- Ends the bend of a prosthetic knee: it carries a soft cushion and is itself the hard stop behind it.
- Datum: the rear face of a wall in the shin frame, on the knee's centre plane, at the height where the stops meet.
- Two M3 x 10 countersunk screws come through the wall, which is 4.4 mm thick, at 13.5 mm on either side.
- The cushion, 14.8 mm wide and 12 mm high, must rest with its back 16.5 mm behind the datum. It has two barbed pegs of 3 mm, 8 mm apart, which snap behind a wall 4 mm thick.
- The knee's two ears, rounded to 9 mm radius and 9.6 to 18 mm from the centre plane, must be stopped 21.3 mm behind the datum.
- A sensor case begins 8.5 mm above the datum.
- Overload: 4 kN, shared by both ears.
- Inside the leg, open to damp. 1,500 a year.

Two stops at different depths call for an H seen from above: two cheeks for the ears and a web between them for the cushion.

The cheeks run back 21.3 mm from the frame's wall. They are 6 mm wide and sit inside the ears' width on both sides. Each takes 2 kN on 6 x 12 mm, about 28 MPa, but the rounded ears press along a narrow line, so I choose hard 7075. It is milled, since the two depths set the knee's last few degrees and should come from one setting.

The web is 4 mm thick, as the barbs need, and has two 3 mm holes for the pegs. Where it meets the cheeks, corners of 3 mm radius suit the cutter and spread the load. A height of 12 mm matches the cushion and stays under the sensor case.

The screws enter the cheeks from the front, in M3 threads 7 mm deep, so a blow on the cheeks presses the block against the wall and doesn't pull on them.

CAD program (build123d, mm):

```python
"""Stop block. Its web carries the bending stop; under overload the head's ears land on its cheeks.

The datum lies at x = 0, y = -20.5, z = 0, and +y is the rear. Only the pivots' heights, A_Z to C_Z, count from the knee's lower end."""

import math
from functools import cache
from build123d import *

A_Z, B_Z = 257, 82  # pivot A, head to frame; pivot B, frame to cylinder body
A_Y = 12  # A lies behind the line of the weight, which holds the knee straight
LEVER_Y, LEVER_Z = 22, 12  # pivot C, rod to head, behind and above A: the lever is 21 when straight, 15 at 90 degrees, and dead past the full bend
ROD_Y, C_Z = A_Y + LEVER_Y, A_Z + LEVER_Z
HARD_BEND = 133
NOTCH_BACK = -20.5
STOP_HEIGHT = 12
STOP_PEG_X = 4
STOP_PEG_D = 3
STOP_CHEEK, STOP_WEB, STOP_CORNER, STOP_SCREW_X = (10.5, 16.5), (-8, -4), 3, 13.5  # the stop block: x of its cheeks, y of the web between them
HEAD_EAR = 9
HIGH = (Align.CENTER, Align.CENTER, Align.MAX)
SIDES = (-1, 1)
FRONT = (0, -1, 0)
REAR = (0, 1, 0)


def linkage(bend):
    """How far the rod moves, negative as it sinks, and the frame rocks back when the knee bends."""
    s, c = math.sin(math.radians(bend)), math.cos(math.radians(bend))
    link, y = math.hypot(A_Y, A_Z - B_Z), ROD_Y - LEVER_Y * c - LEVER_Z * s
    return B_Z + math.sqrt(link ** 2 - y ** 2) - (LEVER_Y * s - LEVER_Z * c) - C_Z, math.degrees(math.asin(y / link) - math.asin(A_Y / link))


def stop_face(bend, radius):
    """The y in the frame that a round of this radius about C reaches."""
    turn = math.radians(bend - linkage(bend)[1])
    return A_Y + LEVER_Y * math.cos(turn) + LEVER_Z * math.sin(turn) - radius


def middle(size):
    return (size[-2] + size[-1]) / 2


def along(at, way):
    """A place whose z axis points along way."""
    return Plane(at, x_dir=(0, 0, 1) if not way[2] else (1, 0, 0), z_dir=way).location


def half_section(points):
    with BuildSketch(Plane.XZ) as sketch:
        Polygon(*points, align=None)
    return sketch.sketch


def drilled(d, depth, angle=140):
    """A blind hole down from z = 0, with the drill's point."""
    return half_section([(0, 0), (d / 2, 0), (d / 2, -depth), (0, -depth - d / 2 / math.tan(math.radians(angle / 2)))])


@cache
def tapped(d, pitch, depth, drill_depth, angle=140):
    with BuildPart() as part:
        revolve(drilled(d - pitch, drill_depth, angle))
        Cylinder(d / 2, depth, align=HIGH)
    return part.part


def stop_outline():
    (inner, outer), land = STOP_CHEEK, stop_face(HARD_BEND, HEAD_EAR)
    with BuildSketch() as sketch:
        with Locations(*[(s * middle(STOP_CHEEK), (NOTCH_BACK + land) / 2) for s in SIDES]):
            Rectangle(outer - inner, land - NOTCH_BACK)
        with Locations((0, middle(STOP_WEB))):
            Rectangle(2 * inner, STOP_WEB[1] - STOP_WEB[0])
        fillet([v for v in sketch.vertices() if STOP_WEB[0] - 1 < v.Y < STOP_WEB[1] + 1], STOP_CORNER)
    return sketch.sketch


M3_HOLE = (3, 0.5, 7, 8.2)

with BuildPart() as part:
    extrude(stop_outline(), STOP_HEIGHT / 2, both=True)
    with Locations(*[along((s * STOP_SCREW_X, NOTCH_BACK, 0), FRONT) for s in SIDES]):
        add(tapped(*M3_HOLE), mode=Mode.SUBTRACT)
    with Locations(*[along((s * STOP_PEG_X, middle(STOP_WEB), 0), REAR) for s in SIDES]):
        Cylinder(STOP_PEG_D / 2, 8, mode=Mode.SUBTRACT)

result = part.part
```
